Design the closed end of a vacuum robot's brush roller, opposite the drive. It carries the roller's bearing pin and stops the rubber blades and bristle strips from lifting out of their grooves.

All distances are from the end of the roller's tube.

- The tube is ABS, with a bore 16.4 mm wide at its mouth that narrows by 0.55° a side.
- Three blades and three bristle strips stand out of the tube by 1.7 mm. Their ends lie between radii of 9.7 and 11.8 mm, in three pairs 120° apart; each pair spans up to 48°.
- The bearing pin is steel, 3 mm across and 16 mm long. Its bush begins at 2.5 mm and is 6 mm long. It sits in a cap whose closed end, at 8.5 mm, stops the pin's tip if the roller drifts endways. The bush must not rub on this part.
- If the roller jams, about 13 N may act sideways on this end.
- The joint with the tube is permanent.
- 50,000 a year.

The tube is ABS and the joint permanent, so the plug is ABS too and can be welded in. It is injection moulded.

A 26 mm flange, 2 mm thick, covers the tube's end and stays 0.5 mm short of the bush. Three curved slots go through it, each spanning 50° between radii of 9.6 and 11.9 mm. Each takes the ends of one blade and one bristle strip, and the ring left outside them holds the ends down as the roller spins.

A thin-walled spigot reaches 8 mm into the tube. It is 16.45 mm across at the flange, a touch more than the bore, and tapers slightly faster, so it starts easily and centres tightly at the mouth.

The pin is pressed into a central boss 6.6 mm across, in a 2.96 mm hole 10.2 mm deep. That depth holds it square against the side load. The pin goes in about 9.8 mm, not to the bottom. The press stops when 6.2 mm stands out of the flange, not at a set depth, because such pins vary in length by up to 0.5 mm either way; the longest reach the bottom at 6.3 mm, which still serves. At 6.2 mm the tip stands at 8.2 mm and meets the cap's end after 0.3 mm of drift, with the flange still 0.2 mm short of the bush. Pressed to the bottom, it would let the two rub. Boss and spigot stand apart, which avoids a thick core that would sink.

The model, in CadQuery:

```python
"""Roller plug."""

from math import cos, radians, sin, tan
import cadquery as cq

LEAD_IN = 0.3
ROLLER_L = 157
CORE_D = 21
ROLLER_TWIST = -92


def polar(centre, r, angle):
    return centre[0] + r * cos(radians(angle)), centre[1] + r * sin(radians(angle))


def bearing(r, angle):
    """A point r from the middle, so many degrees from -y toward +x."""
    return polar((0, 0), r, angle - 90)


def sector(inner, outer, half):
    """Part of a ring, half degrees to each side of -y, from z = 2 down to 0 with 1 degree of draft."""
    inset = 2 * tan(radians(1))
    ring = (
        cq.Workplane("XZ")
        .polyline([(inner, 2), (outer, 2), (outer - inset, 0), (inner + inset, 0)])
        .close()
        .revolve(360, (0, 0), (0, 1))
    )
    # The wedge reaches past the ring on both sides, so only its slanting ends trim it
    wedge = (
        cq.Workplane("XY", origin=(0, 0, 2))
        .polyline([
            bearing(inner / 2, -half),
            bearing(outer + 4, -half),
            bearing(outer + 4, half),
            bearing(inner / 2, half),
        ])
        .close()
        .extrude(-2, taper=1)
    )
    return ring.intersect(wedge)


BLADE_TURN, BRISTLE_TURN = -96, -70
STRIP_END_D = CORE_D + 2.6


def strip_sockets(z):
    """Slots through the end flange: each holds down the ends of a blade and a bristle strip.
    z runs along the whole roller from its driven end, where this flange lies at 155 to 157; it sets how far the twist has turned the strips."""
    turn = (BLADE_TURN + BRISTLE_TURN) / 2 + ROLLER_TWIST * (z / ROLLER_L - 0.5)
    socket = sector(CORE_D / 2 - 0.9, STRIP_END_D / 2 + 0.1, 25)
    return [socket.rotate((0, 0, 0), (0, 0, 1), turn + 90 + 120 * k) for k in range(3)]


bore_r = 2.96 / 2
boss_draft = 10 * tan(radians(1))
ring_draft = 8 * tan(radians(0.7))

# Half section: flange, ring, boss and blind bore
plug = (
    cq.Workplane("XZ")
    .polyline([
        (0, -10),
        (6.6 / 2 - boss_draft, -10),
        (6.6 / 2, 0),
        (13 / 2, 0),
        (13 / 2 + ring_draft, -8),
        (16.45 / 2 - ring_draft, -8),
        (16.45 / 2, 0),
        (26 / 2, 0),
        (26 / 2, 2),
        (bore_r + LEAD_IN, 2),
        (bore_r, 2 - LEAD_IN),
        (bore_r, -8.2),
        (0, -8.2),
    ])
    .close()
    .revolve(360, (0, 0), (0, 1))
)

for socket in strip_sockets(ROLLER_L - 1):
    plug = plug.cut(socket)

result = plug
```
